Four of these carry the joint servos of a teaching robot's arm, so 6,000 are needed a year. From the shaft axis and the ears' underside: the case is 40.7 × 19.7 mm, centred 10.1 mm off the shaft and 27 mm deep behind the ears, whose M4 holes lie on 49.5 × 10 mm; at three of the joints a fork straddles it, one leg on the horn 17.5 mm ahead, the other with its inner face 34.5 mm behind, on a 3 mm bore bearing whose inner ring needs a fixed, tapped seat 33.4 mm behind, on the shaft line. The fork's ends reach 12.5 mm round the axis and must clear whatever the holder stands on; that is joined by M3 screws on 14 mm circles, centred 8.5 mm behind the ears, under the shaft and 20.2 mm along the case. The servo may face either end, and gives up to 4 N m. At two of the joints a 2.5 mm wide tie holds a servo lead to one end of the base, through a hole 12 mm behind the ears and in line with theirs.

One folded sheet can hold both ends of the joint in line: two tabs for the ears, a base, and a back wall for the pivot. It is 2 mm 5052-H32, laser cut and folded.

The shaft sits 14.5 mm above the base's underside, so the fork's ends pass 2 mm over the surface below. The tabs leave 0.35 mm each side of the case. At 4 N m the ears push with 4 / 0.0495 = 81 N at each end, in the plane of the tabs, so they aren't bent.

The back wall's outer face is 32.4 mm behind the ears. A 3 mm clinched post stands 1 mm proud of it and gives the bearing its seat. The wall's lowest holes come within 2 mm of the bend and would stretch, so they are drilled after folding, with the post's seats. Hole patterns at both ends let one holder serve either hand.

CAD program (build123d, mm):

```python
"""Servo holder. The base on z = 0; the servo's ears lie on the two tabs at y = 0, and the pivot sits in the back wall.
x = 0 is the middle of the case: the shaft lies along y, at x = -10.1 or 10.1 and z = 14.5."""

import math
from build123d import *

SHEET, BEND_R = 2, 2  # all sheet, and its inside bend radius
BEND = SHEET + BEND_R  # from an outer face to where its bend ends
M3_HOLE = 3.2
M4_HOLE = 4.2
HORN_PCD, HORN_HOLE = 14, 8  # the pattern of a 25-tooth disc horn, repeated in the base and, round the post's seats, in the back wall
SERVO_OFF = 10.1
EAR_X = 24.75
EAR_Y = 5
EAR_HOLES = [(x - SERVO_OFF, y) for x in (-EAR_X, EAR_X) for y in (-EAR_Y, EAR_Y)]
HORN_FACE = 17.5
U_INSIDE = 52
HOLDER_L, HOLDER_LIP, HOLDER_WALL_L, HOLDER_H = 58.4, 4, 45, 26
AXIS_H, TAB_W, WING_HOLES = 14.5, 8.5, (12, 22)
HOLDER_MID = U_INSIDE / 2 - HORN_FACE  # from the ears back to the middle of the U
PIVOT_W = 4
PIVOT_FLANGE_T = 0.9
CLINCH_HOLE = 4.2
PIVOT_POST = 3
HOLDER_WALL = U_INSIDE + SHEET + PIVOT_FLANGE_T - PIVOT_W - PIVOT_POST - HORN_FACE  # the bearing's flange lies on the U's leg, its inner ring on the post
UP = (Align.CENTER, Align.CENTER, Align.MIN)


def polar(r, angle):
    return r * math.cos(math.radians(angle)), r * math.sin(math.radians(angle))


def circle_of(r, count, start=0):
    return [polar(r, start + k * 360 / count) for k in range(count)]


HORN_SCREWS = circle_of(HORN_PCD / 2, 4)


def holes(points, d):
    """A sketch of like holes."""
    with BuildSketch(mode=Mode.PRIVATE) as sketch:
        with Locations(*points):
            Circle(d / 2)
    return sketch.sketch


def horn_holes(*centres, middle=HORN_HOLE):
    """A sketch of the horn's pattern at each centre."""
    return holes(centres, middle) + holes([(x + u, y + v) for x, y in centres for u, v in HORN_SCREWS], M3_HOLE)


def rounded(corners, radius):
    """A sketch of a polygon, its corners listed anticlockwise, with one radius or one for each."""
    with BuildSketch(mode=Mode.PRIVATE) as sketch:
        with BuildLine():
            Polyline(*corners, close=True)
        make_face()
        for corner, r in zip(corners, radius if isinstance(radius, list) else [radius] * len(corners)):
            if r:
                fillet(sketch.vertices().sort_by_distance((*corner, 0))[0], r)
    return sketch.sketch


def channel(left, right, high):
    """A sketch of folded sheet seen along its bends: a web on y = 0 between two outer faces, and a leg up at each."""
    outside = rounded([(left, 0), (right, 0), (right, high), (left, high)], [BEND, BEND, 0, 0])
    return outside - rounded([(left + SHEET, SHEET), (right - SHEET, SHEET), (right - SHEET, high), (left + SHEET, high)], [BEND_R, BEND_R, 0, 0])


end, tab, wall, back = HOLDER_L / 2, HOLDER_L / 2 - TAB_W, HOLDER_WALL_L / 2, HOLDER_WALL + SHEET
relief, wing = tab - SHEET, back - BEND - 1
side = [(relief, -HOLDER_LIP), (relief, BEND + 1), (tab, BEND + 1), (tab, 0), (end, 0), (end, wing), (wall, wing), (wall, back)]
with BuildPart() as holder:
    with BuildSketch(Plane.YZ):
        add(channel(0, back, HOLDER_H))
    extrude(amount=end, both=True)
    Box(2 * tab, 2 * BEND, HOLDER_H, align=UP, mode=Mode.SUBTRACT)
    Box(2 * relief, 2 * HOLDER_LIP, SHEET, align=UP)
    with BuildSketch():
        add(rounded(side + [(-x, y) for x, y in side[::-1]], [3, 0.8, 0.8, 0, 0, 3, 0, 0, 0, 0, 3, 0, 0, 0.8, 0.8, 3]))
        add(horn_holes((-SERVO_OFF, HOLDER_MID), (SERVO_OFF, HOLDER_MID)), mode=Mode.SUBTRACT)
        add(holes([(0, 20)], HORN_HOLE), mode=Mode.SUBTRACT)
        add(holes([(s * x, y) for s in (-1, 1) for x, y in ((HORN_PCD / 2, 21), *[(EAR_X, y) for y in WING_HOLES])], M3_HOLE), mode=Mode.SUBTRACT)
    extrude(amount=HOLDER_H, mode=Mode.INTERSECT)
    fillet(holder.edges().filter_by(Axis.Y).group_by(Axis.Z)[-1], 2.5)
    with BuildSketch(Plane.XZ):
        add(holes([(x + SERVO_OFF, AXIS_H + y) for x, y in EAR_HOLES], M4_HOLE))
    extrude(amount=-SHEET, mode=Mode.SUBTRACT)
    with BuildSketch(Plane.XZ.offset(-back)):
        add(horn_holes((-SERVO_OFF, AXIS_H), (SERVO_OFF, AXIS_H), middle=CLINCH_HOLE))
    extrude(amount=SHEET, mode=Mode.SUBTRACT)

result = holder.part
```
